- Pair of pieces on a snow plough's push frame; the lift actuator's rod raises the plough by them.
- Datum: the rod's 10 mm pin with the plough hanging on it.
- The plough must be free to rise 30 mm along the rod's line while the pin stays still. With the blade on the ground, that line runs down and forward, 25° from the vertical.
- The frame's push bar is a steel tube, 30 mm deep and 40 mm high. Its front face is 40 mm behind the pin and its underside 15 mm below it.
- The rod's eye is 25 mm wide and sits between the pair.
- With the rod fully shut, the actuator's 56 mm tube ends 50 mm up the rod from the pin. The push frame has then tilted, so that seen from this piece the rod leans only 8 to 12° from the vertical. Stay clear of the tube through the whole rise.
- Up to 1,500 N of pull on the pair.
- Snow, ice, grit.
- 600 pieces yearly.

The free rise calls for a slot in line with the rod. It is 10.5 mm wide and lets the pin travel 30 mm, down and forward from where the plough hangs. The front edge runs parallel to it and leaves 8 mm of metal all along.

The piece is flat, so it is laser-cut from 3 mm S235, slot included, and welded to the bar. Each ear takes 750 N, which presses on the slot's end with 750 / (10 × 3) = 25 MPa. At the bar's face the plate is 42 mm high and the bending stress is 750 × 40 / (3 × 42² / 6) = 34 MPa.

The rear edge stands against the bar's front face, and a hook reaches 24 mm under its underside. The pull is upward, so the hook bears on the bar and the weld doesn't carry the load alone.

The top edge is only 14 mm above the pin. That keeps the ear short of the actuator's tube when the plough floats up.

CAD program (build123d, mm):

```python
"""Lift ear. Hooks under the push bar. The plough hangs on the rod's pin at the top of the slot; on the ground it floats in the slot. Origin on the pin."""

from build123d import *

PLATE_T = 3
ARM_W = 30
ARM_H = 40
ARM_Z = 150
PUSH_Y = -690  # cross tube
LIFT_TOP, LIFT_FOOT = (-618, 412), (-745, 145)
LIFT_PIN = 10
FLOAT = 30


def outline(*corners):
    """A face through corners (x, y), or (x, y, radius) where it is rounded."""
    with BuildSketch() as face:
        Polygon(*[c[:2] for c in corners], align=None)
        for x, y, radius in (c for c in corners if len(c) == 3):
            fillet(face.vertices().sort_by_distance((x, y, 0))[0], radius)
    return face.sketch


face, low = PUSH_Y - ARM_W / 2 - LIFT_FOOT[0], ARM_Z - ARM_H / 2 - LIFT_FOOT[1]
way = (Vector(LIFT_FOOT) - Vector(LIFT_TOP)).normalized()
with BuildPart() as ear:
    with BuildSketch():
        add(outline((face, low), (face, 14), (-8, 14, 12), (-36, -45, 12), (face + 20, low - 9, 4), (face + 24, low)))
        SlotCenterPoint(way * FLOAT / 2, (0, 0), LIFT_PIN + 0.5, mode=Mode.SUBTRACT)
    extrude(amount=PLATE_T)

result = ear.part
```
